Each arm of a quadcopter ends in an open square tube, 20 x 20 mm with a 2 mm wall. The part wanted closes that end, serves as the landing foot and guides the motor's leads into the tube.

Datum: centre of the tube's end face, x outward, z up.
- Ground at z = -26.
- An upright metal sleeve, 6.5 mm in diameter, crosses the bore at x = -6. It may serve to hold the part.
- Three leads of 3 mm diameter, lying at a pitch of 3.1 mm, come in from the side beyond the tube's end. On two arms that is the left side, on two the right. They must not chafe on the tube's edge.
- Under the tube lies a 2 mm bracket, which ends 1.2 mm short of the tube's end. Below it, at x = -6, a screw head 7.6 mm in diameter reaches down to z = -14.2. The part must clear both.
- Load at rest 12 N, with knocks on landing.
- No more than 25 mm beyond the tube's end.
- Outdoor use; fitted and removed by hand.
- 1,600 pieces a year.

Knocks, chafing leads and a push fit all call for a rubbery material. TPU is injection moulded at 1,600 a year, pulled along the arm with 0.5° of draft, and one slide forms the cross hole. The plug's outer sides, which would drag over their 12 mm if they were straight, taper from 16.6 mm at the tube's end to 16.4 mm at the plug's tip. Nor is the cross hole straight, since it is 20 mm long: it widens from 9.5 mm at one mouth to 9.85 mm at the other, where the slide is drawn out. The keyhole's throat is 1 mm narrower than its round end, an undercut that the rubbery moulding has to spring over as it leaves the core.

A 16.6 mm square plug, 12 mm long, squeezes into the 16 mm bore; toward its tip it is still 0.4 mm oversize. Its upper and lower walls have a keyhole slot with a throat of 5.7 mm, which snaps over the 6.5 mm sleeve. The foot can't then shake out, yet pulls off by hand.

The cross hole is at least 9.5 mm wide for leads that take 9.2 mm. It goes right through, so one moulding serves left and right arms. From it a 13.2 x 11.2 mm bore leads into the tube, lined by the plug past the metal edge.

The toe stands on about 8.5 x 17 mm: 12 / 145 = 0.08 MPa at rest. Two pockets from its outer face keep the thick part from sinking as it cools.

The part in build123d (millimetres):

```python
"""Foot."""

from build123d import *

TUBE = 20
TUBE_WALL = 2
FOOT_H = 16  # floor to the underside of the tubes
Z_ARM = FOOT_H + TUBE / 2
MOTOR_AT = 274
ARM_END = 295
SPACER_D = 6.5
CRUSH_SLEEVE_HOLE = 6.7
CAP_L, CAP_TOP_L, CAP_SIDE_L, CAP_FACET_L, CAP_NOSE, CAP_EDGE = 20.5, 15.5, 17.5, 14, 9, 2.2
TOE_HEEL, TOE_TIP, TOE_W = -4.5, 4, 17
CAP_HOLE_X, CAP_HOLE_D, CAP_HOLE_EXIT = 9, 9.5, 9.85  # the slide is drawn out at the wider mouth
PLUG_L, PLUG_TIGHT, PLUG_BORE_W, PLUG_BORE_H, PLUG_BARB = 12, 0.6, 13.2, 11.2, 0.4
TOE_CORE, TOE_CORE_AT, DRAFT = (4.5, 11.5), (2.5, 3.6, -17), 0.5  # the toe is cored out from its outer face
BOLT_CIRCLE = 30


def both_sides(*points):
    return [(sx * x, y) for x, y in points for sx in (-1, 1)]


def mirrored(half):
    return half + [(-x, y, r) for x, y, r in reversed(half)]


half, nose, ground = TUBE / 2, CAP_NOSE / 2, -Z_ARM
plug, sleeve, throat = TUBE - 2 * TUBE_WALL + PLUG_TIGHT, MOTOR_AT + BOLT_CIRCLE / 2 - ARM_END, SPACER_D / 2 - PLUG_BARB
with BuildPart() as foot:
    with BuildSketch(Plane.XZ):
        Polygon((0, half), (0, -half), (TOE_HEEL, ground), (TOE_TIP, ground), (CAP_TOP_L, -half), (CAP_L, -nose), (CAP_L, nose), (CAP_TOP_L, half), align=None)
    extrude(amount=half, both=True)
    with BuildSketch(Plane.YZ.offset(TOE_HEEL)):
        Polygon(*[c[:2] for c in mirrored([(TOE_W / 2, ground, 0), (half, -half, 0), (half, half - CAP_EDGE, 0), (half - CAP_EDGE, half, 0)])], align=None)
    extrude(amount=CAP_L - TOE_HEEL, taper=DRAFT, mode=Mode.INTERSECT)
    with BuildSketch():
        Polygon((-CAP_L, -half), (CAP_SIDE_L, -half), (CAP_L, -nose), (CAP_L, nose), (CAP_SIDE_L, half), (-CAP_L, half), align=None)
    extrude(amount=Z_ARM, both=True, mode=Mode.INTERSECT)
    for side in (-1, 1):  # the facets at the upper corners of the nose
        split(bisect_by=Plane((CAP_FACET_L, side * half, half - CAP_EDGE), z_dir=(1.3, side, 0.9)), keep=Keep.BOTTOM)
    with BuildSketch(Plane.YZ):
        RectangleRounded(plug, plug, 1)
    extrude(amount=-PLUG_L, taper=DRAFT)
    chamfer(foot.faces().sort_by(Axis.X)[0].edges(), 0.6)
    with BuildSketch(Plane.YZ.offset(-PLUG_L)):
        RectangleRounded(PLUG_BORE_W, PLUG_BORE_H, 1)
    extrude(amount=PLUG_L + CAP_HOLE_X, taper=DRAFT, mode=Mode.SUBTRACT)
    with Locations((CAP_HOLE_X, 0, 0)):  # the cross hole, widening toward -y
        Cone(CAP_HOLE_D / 2, CAP_HOLE_EXIT / 2, TUBE, rotation=(90, 0, 0), mode=Mode.SUBTRACT)
    with BuildSketch():  # the plug's keyhole clips onto the outer crush sleeve
        with Locations((sleeve, 0)):
            Circle(CRUSH_SLEEVE_HOLE / 2)
        Polygon((sleeve, -throat), (sleeve, throat), (sleeve - 2.5, throat), (-PLUG_L, throat + 1), (-PLUG_L, -throat - 1), (sleeve - 2.5, -throat), align=None)
    extrude(amount=half - 1, both=True, mode=Mode.SUBTRACT)
    with BuildSketch(Plane.YZ.offset(TOE_CORE_AT[0])):
        with Locations(*both_sides(TOE_CORE_AT[1:])):
            RectangleRounded(*TOE_CORE, 1.2)
    extrude(amount=CAP_L, taper=-DRAFT, mode=Mode.SUBTRACT)

result = foot.part
```
